Near the motor, a ball screw's thrust has to pass from its bearing into a channel-shaped bed. Design the part that does this; it is also the carriage's stop.

Datum: face toward the carriage x = 0, motor toward -x, bed underside z = 0, centre plane y = 0.

- Bearing 22 x 7 mm, flush with x = 0, axis z 41, inserted from the carriage side; outer ring bears from 19 mm outward, inner ring 12.5 mm.
- Bed: pad at z 12.2 in a channel 29 wide, walls up to z 22.5. M3 threads at x -14 and -27, y ±10; 3 mm dowels at x -4.5, y ±10, standing 3 mm up.
- Coupling, 20 mm diameter, turns on the axis from x -38.5 to -13.5.
- Motor plate at x -41; payload passes at z 56.
- Thrust toward the motor: 450 N at work, 1,570 N in a stall.
- Screws driven from above. 1,200 a year.

Thrust at z = 41 tips the part toward the motor, so its foot points that way, under the coupling. The foot reaches 22.5 mm behind the upright and its top is at z = 21, 10 mm below the coupling.

The upright is 9 mm thick: 7 for the bearing and 2 for a shoulder round a 16 mm hole. Where it narrows to 28.6 mm between the bed's walls, a stall gives 1,570 × 20 / (28.6 × 9² / 6) = 81 MPa. The foot is the weak spot. Beside the front counterbores it sees up to 211 MPa, still below the 276 MPa yield of 6061-T6.

Two dowels take the thrust in shear, 111 MPa each, so nothing depends on friction.

It is milled from bar, with seat and sole in one set-up, because their distance sets the screw's height. Above the walls the upright widens to 40 mm, and these wings clear the bed by 0.4 mm.

The model, in CadQuery:

```python
"""Bearing support."""

import cadquery as cq

AXIS_Z = 41
EDGE = 0.4                              # chamfer of milled edges
LEAD_IN = 0.4                           # chamfer of seats and bores
MOUTH = 0.3                             # chamfer of small holes
CLEARANCE = {2.5: 2.7, 3: 3.4, 4: 4.5}
COUNTERBORE = {2.5: 5, 3: 6, 4: 7.5}
BASE_H = 22.5
CHANNEL_W = 29
PAD_Z = 12.2
BOTTOM_SLOT_Y = 10
DOWEL_D, DOWEL_L = 3, 8                 # ISO 2338; two locate the support
DOWEL_IN = 5
DOWEL_HOLE_D = DOWEL_D + 0.02           # sliding, in the support
DOWEL_OUT = DOWEL_L - DOWEL_IN + 1      # depth of the sliding hole
DOWEL_DRILL, DOWEL_RUN_OUT = 2.8, 0.5   # the drilled hole below a reamed one
BEARING_D, BEARING_W = 22, 7
SEAT_D = BEARING_D + 0.01               # H7: the thrust keeps the outer ring on its shoulder
SUPPORT_W, SUPPORT_T, SUPPORT_TOP, SUPPORT_R = 40, 9, 54, 2
SUPPORT_BORE = 16
WING_Z = BASE_H + 0.4
FOOT_W = CHANNEL_W - 0.4
FOOT_L, FOOT_TOP, FOOT_FILLET, FOOT_CHAMFER = 22.5, 21, 1, 0.8
FOOT_SINK = 4
FOOT_HOLES = [(x, side * BOTTOM_SLOT_Y) for x in (-14, -27) for side in (-1, 1)]
FOOT_DOWELS = [(-SUPPORT_T / 2, side * BOTTOM_SLOT_Y) for side in (-1, 1)]      # they take the thrust


def chamfered_hole(body, points, d, depth, size=MOUTH):
    """Holes with a chamfered mouth at points of the body's workplane."""
    return body.pushPoints(points).cskHole(d, d + 2 * size, 90, depth)


def dowel_hole(body, points, d, depth):
    """Blind reamed holes with their drilled ends below."""
    body = chamfered_hole(body, points, d, depth)
    return body.pushPoints(points).hole(DOWEL_DRILL, depth + DOWEL_RUN_OUT)


def screw_hole(body, points, d, sink, depth, size=MOUTH):
    """Clearance holes with a counterbore for a cap screw."""
    body = chamfered_hole(body, points, COUNTERBORE[d], sink, size)
    return body.pushPoints(points).hole(CLEARANCE[d], depth)


# Upright, with the bearing's face at x = 0
upright = (
    cq.Workplane("YZ")
    .moveTo(0, (PAD_Z + SUPPORT_TOP) / 2)
    .rect(SUPPORT_W, SUPPORT_TOP - PAD_Z)
    .extrude(-SUPPORT_T)
    .edges("|X and >Z")
    .fillet(SUPPORT_R)
    .faces("<X or >X")
    .edges("not <Z")
    .chamfer(EDGE)
)

# Foot, which lies in the base's channel
back = -SUPPORT_T - FOOT_L
foot = (
    cq.Workplane("XZ")
    .polyline([
        (back, PAD_Z),
        (-SUPPORT_T / 2, PAD_Z),
        (-SUPPORT_T / 2, WING_Z),
        (-SUPPORT_T, WING_Z),
        (-SUPPORT_T, FOOT_TOP),
        (back, FOOT_TOP),
    ])
    .close()
    .extrude(FOOT_W / 2, both=True)
    .edges(cq.selectors.NearestToPointSelector((-SUPPORT_T, 0, FOOT_TOP)))
    .fillet(FOOT_FILLET)
)

# The wings clear the base's walls
walls = (
    cq.Workplane("XY")
    .pushPoints([(0, side * (FOOT_W + SUPPORT_W) / 2) for side in (-1, 1)])
    .box(3 * SUPPORT_T, SUPPORT_W, WING_Z, centered=(True, True, False))
)
support = upright.union(foot).cut(walls)
support = support.edges("|X").edges("<Z").chamfer(FOOT_CHAMFER)

front_face = cq.Workplane("YZ")
back_face = cq.Workplane(cq.Plane(origin=(-SUPPORT_T, 0, AXIS_Z), xDir=(0, 1, 0), normal=(-1, 0, 0)))
foot_top = cq.Workplane("XY", origin=(0, 0, FOOT_TOP))
foot_bottom = cq.Workplane(cq.Plane(origin=(0, 0, PAD_Z), xDir=(1, 0, 0), normal=(0, 0, -1)))

support = chamfered_hole(support.copyWorkplane(front_face), [(0, AXIS_Z)], SEAT_D, BEARING_W, LEAD_IN)
support = chamfered_hole(support.copyWorkplane(back_face), [(0, 0)], SUPPORT_BORE, SUPPORT_T, LEAD_IN)
support = screw_hole(support.copyWorkplane(foot_top), FOOT_HOLES, 3, FOOT_SINK, FOOT_TOP - PAD_Z)
support = dowel_hole(support.copyWorkplane(foot_bottom), FOOT_DOWELS, DOWEL_HOLE_D, DOWEL_OUT)

result = support
```
